Please design the hood over the tubes on the back of a glove's wrist. It keeps five 6 mm air tubes in order and stops sleeves from catching. It goes on by hand, without loose parts.

Heights are from the cuff; X runs to the fingers from the middle of the base. The base has an end wall, 55 mm wide and 12 high, whose front face is at X -15.5. Its floor is 47.8 mm wide and ends at X 15.7. A lug on each side, X -13 to 3, reaches 25 mm from the middle, from 2.4 to 5.4 mm up. From X 8.2 the floor widens to 51.2 mm, 1.6 thick. Two ribs near the end wall, 19.5 mm either side, stand 10.35 mm high.

The tubes' axes are 5.5 mm up and 8.5 mm apart at X 13, where they leave for the fingers. The thumb's, the outermost toward +Y, bends outward: at X 19 it is 22.6 mm from the middle and heads 51 degrees off X. They must not climb over each other. Keep below 15 mm. 10,000 a year.

I continue the end wall's outline forward, 55 mm wide and 12 high with rounded shoulders, so nothing catches a sleeve. The wall is 1.6 mm ABS.

Along the lower edges run two inward lips that snap under the lugs. They catch by 0.7 to 0.9 mm, with 0.1 to 0.3 mm of height to spare. They end at X 8, where the wider part of the floor stops them. Ahead of that, I cut the hood away up to 2.4 mm. A cut up to 2.3 mm would leave a skin 0.03 mm thick where each lip would run on, and that can't be moulded. The roof comes to rest on the two ribs, so a hand leaning on it doesn't spread the lips.

The front opening is 49.4 mm wide, but its top is only 8.7 mm up, 0.2 mm above the tubes. A tube can swing sideways and can't climb over its neighbour. But the thumb's tube bends outward close to the side of the opening, where a square upright edge would cut 0.5 mm into it. So both upright edges have a 1 mm bevel at the front, which clears that tube by only 0.07 mm.

Lips like these would normally need slides in the mould. I draw the part along the tubes instead, with 0.55 degrees of draft, and they come out with the core.

The model, in build123d:

```python
"""Guide cover. A hood whose lips snap under the base's lugs."""

from math import radians, tan
from build123d import *

TUBE_DIAMETER = 6
GUIDE_LENGTH, GUIDE_WIDTH, GUIDE_HEIGHT = 35, 55, 12
GUIDE_SHOULDER, GUIDE_HEEL, GUIDE_LEAN, GUIDE_EDGE = 5, 2.4, 7, 0.8
GUIDE_END_WALL, GUIDE_WALL, GUIDE_MOUTH_WIDTH = 2, 1.6, 49.4
GUIDE_MOUTH_BEVEL = 1  # on the mouth's upright edges, clear of the thumb's tube
GUIDE_FLOOR_WIDTH = 47.8
GUIDE_LUG = 1.1
GUIDE_LUG_HEIGHT = 3
GUIDE_LIP_END = 8
GUIDE_PLAY, GUIDE_DRAFT = 0.2, 0.55
TUBE_HEIGHT = 5.5


def guide_section(wall=0):
    half, lean = GUIDE_WIDTH / 2, (GUIDE_HEIGHT - GUIDE_HEEL) * tan(radians(GUIDE_LEAN))
    with BuildSketch() as outline:
        Polygon((GUIDE_HEEL - half, 0), (half - GUIDE_HEEL, 0), (half, GUIDE_HEEL), (half - lean, GUIDE_HEIGHT), (lean - half, GUIDE_HEIGHT),
                (-half, GUIDE_HEEL), align=None)
        fillet(outline.vertices().group_by(Axis.Y)[-1], GUIDE_SHOULDER)
        if wall:
            offset(amount=-wall)
    return outline.sketch


GUIDE_SEAM = GUIDE_END_WALL - GUIDE_LENGTH / 2


def guide_room():
    """The inside of the cover, open below between its two lips."""
    with BuildSketch() as outline:
        add(guide_section(GUIDE_WALL))
        with Locations((0, GUIDE_HEEL - 1.5 * GUIDE_PLAY)):
            Rectangle(GUIDE_WIDTH, GUIDE_HEIGHT, align=(Align.CENTER, Align.MAX), mode=Mode.SUBTRACT)
        with Locations((0, GUIDE_HEEL - 1.5 * GUIDE_PLAY)):
            Rectangle(GUIDE_FLOOR_WIDTH + 2 * GUIDE_LUG + 4 * GUIDE_PLAY, GUIDE_LUG_HEIGHT, align=(Align.CENTER, Align.MIN))
        Rectangle(GUIDE_FLOOR_WIDTH + 4 * GUIDE_PLAY, 2 * GUIDE_HEEL)
    with BuildPart() as room:
        extrude(Plane.YZ.offset(GUIDE_SEAM) * outline.sketch, amount=GUIDE_LENGTH - GUIDE_END_WALL - GUIDE_WALL, taper=GUIDE_DRAFT)
    return room.part


def guide_mouth():
    """The opening toward the fingers: so low that the tubes can't cross. It widens at the front, by a bevel at each side."""
    start, height = GUIDE_LENGTH / 2 - GUIDE_MOUTH_BEVEL, 2 * (TUBE_HEIGHT + TUBE_DIAMETER / 2 + GUIDE_PLAY)
    with BuildPart() as mouth:
        with BuildSketch(Plane.YZ.offset(start)):
            RectangleRounded(GUIDE_MOUTH_WIDTH, height, TUBE_DIAMETER / 3)
        extrude(amount=GUIDE_MOUTH_BEVEL - GUIDE_WALL)
        for bevel in (0, GUIDE_MOUTH_BEVEL):
            with BuildSketch(Plane.YZ.offset(start + bevel)):
                RectangleRounded(GUIDE_MOUTH_WIDTH + 2 * bevel, height, TUBE_DIAMETER / 3)
        loft()
    return mouth.part


def guide_notch():
    """It ends the lips, which stop against the wider part of the base's floor."""
    with BuildPart() as notch:
        with BuildSketch(Plane.YZ.offset(GUIDE_LIP_END)):
            Rectangle(2 * GUIDE_WIDTH, 2 * GUIDE_HEEL)  # past the top of the lips, which rises with the draft
        extrude(amount=GUIDE_LENGTH, taper=-GUIDE_DRAFT)
    return notch.part


with BuildPart() as cover:
    extrude(Plane.YZ.offset(GUIDE_SEAM) * guide_section(), amount=GUIDE_LENGTH - GUIDE_END_WALL, taper=GUIDE_DRAFT)
    fillet(cover.faces().sort_by(Axis.X)[-1].edges().filter_by_position(Axis.Z, GUIDE_HEEL + 1, GUIDE_HEIGHT), GUIDE_EDGE)
    add([guide_room(), guide_mouth(), guide_notch()], mode=Mode.SUBTRACT)

result = cover.part
```
